Two chassis plates of a small walking robot, each 3.175 mm thick, have to be held 47.63 mm apart by eight posts. Six rotating hips are stacked between the same plates with no adjustment, so that distance has to be true at every post. Students fit the posts by hand, with a 4-40 screw, 9.5 mm long, through a 3.1 mm hole in each plate. The hips push the plates sideways with up to 13 N each. At the tail an upright panel stands 4.3 mm from the post's axis. That makes 2,400 posts a year.

The length is what counts, so each post is sawn from 6061-T6 bar and then faced to 47.63 mm. I choose hexagon bar, 6.35 mm across flats, because a student can hold it with a spanner while the screw goes in. Its corners reach 3.7 mm from the axis, inside the 4.3 mm to the panel.

A 9.5 mm screw through a 3.175 mm plate enters the post by 6.3 mm. The 4-40 thread is 8 mm deep, so the screw clamps the plate before it runs out of thread. The tap drill goes on to 10.5 mm to leave room for the tap's lead. The 26.6 mm between the two holes stays solid.

The model, in build123d:

```python
"""Standoff."""

from build123d import *

GAP = 47.63
STANDOFF_AF, STANDOFF_THREAD, STANDOFF_DRILLED = 6.35, 8, 10.5
UNC_4_40 = (2.85, 0.635)
TAP_DRILL_4_40 = 2.25

with BuildPart() as post:
    with BuildSketch():
        RegularPolygon(STANDOFF_AF / 2, 6, major_radius=False)
    extrude(amount=GAP)
    with Locations(Plane.XY.offset(GAP), -Plane.XY):
        Hole(UNC_4_40[0] / 2, STANDOFF_THREAD)
        Hole(TAP_DRILL_4_40 / 2, STANDOFF_DRILLED)

result = post.part
```
